The lid of our fibre cleaver turns on this shaft. It goes in from the right and has to be secured at the left, with ordinary hand tools.

Starting from the floor of a 7 mm counterbore, 1.8 mm deep, in the lid's right lug, it passes through 15 mm of that lug, 1 mm of shim and wave washer, a 20 mm wide fixed support and the 5.1 mm left lug. All bores are 4.0 mm. The middle 6.5 mm of the support is slotted away for a spring that sits round the shaft.

The wave washer is set to brake the hinge, so securing the shaft must not draw the lugs together. When the open lid is forced, the shaft carries 650 N sideways between lugs and support. It turns through 116° at each cleave, in a dry room. We build 6,000 tools a year with one shaft each.

A headed pin with a threaded end suits cold heading, so I use C10C steel with a slotted head and a rolled M3 thread, nickel plated. The journal is ground to 3.96 mm, which leaves 0.04 mm of play in the bores.

The stack from the head's seat to the left lug's outer face is 41.1 mm. The journal is 39 mm long, so it still bears on 3 mm of the left lug. A short cone and neck then lead to the thread. Total length under the head is 46.5 mm, which leaves 5.4 mm outside the lug for an M3 nut and a dome nut. These are jammed on each other rather than on the lug, so the wave washer keeps its setting.

The 5.4 mm head fits the counterbore and has a 0.8 mm slot to hold it while the nuts are locked. In double shear the journal sees 650/(2 x 12.3) = 26 MPa.

The part in FreeCAD (millimetres):

```python
"""Hinge shaft."""

import FreeCAD as App
import Part
from FreeCAD import Vector

PITCH = {2: 0.4, 2.5: 0.45, 3: 0.5, 4: 0.7}
EDGE_BREAK = 0.3
SHAFT_D = 3.96
SHAFT_HEAD_D = 5.4
SHAFT_HEAD_H = 2.8
SHAFT_SLOT = (0.8, 1.2)
JOURNAL_L = 39
SHAFT_L = 46.5
SHAFT_CONE = 1.1
SHAFT_THREAD = 5.8
ROLLED_D = 3 - 0.65 * PITCH[3]  # the neck behind a rolled M3 thread

profile = [
    (0, -SHAFT_L),
    (1.5 - EDGE_BREAK, -SHAFT_L),
    (1.5, EDGE_BREAK - SHAFT_L),
    (1.5, SHAFT_THREAD - SHAFT_L),
    (ROLLED_D / 2, SHAFT_THREAD - SHAFT_L),
    (ROLLED_D / 2, -JOURNAL_L - SHAFT_CONE),
    (SHAFT_D / 2, -JOURNAL_L),
    (SHAFT_D / 2, 0),
    (SHAFT_HEAD_D / 2, 0),
    (SHAFT_HEAD_D / 2, SHAFT_HEAD_H - EDGE_BREAK),
    (SHAFT_HEAD_D / 2 - EDGE_BREAK, SHAFT_HEAD_H),
    (0, SHAFT_HEAD_H),
]
wire = Part.makePolygon([Vector(r, 0, z) for r, z in profile + profile[:1]])
shaft = Part.Face(wire).revolve(Vector(0, 0, 0), Vector(0, 0, 1), 360)

slot = Part.makeBox(
    SHAFT_HEAD_D + 1,
    SHAFT_SLOT[0],
    SHAFT_SLOT[1] + 1,
    Vector(-(SHAFT_HEAD_D + 1) / 2, -SHAFT_SLOT[0] / 2, SHAFT_HEAD_H - SHAFT_SLOT[1]),
)
shaft = shaft.cut(slot)

result = shaft
Part.show(result)
```
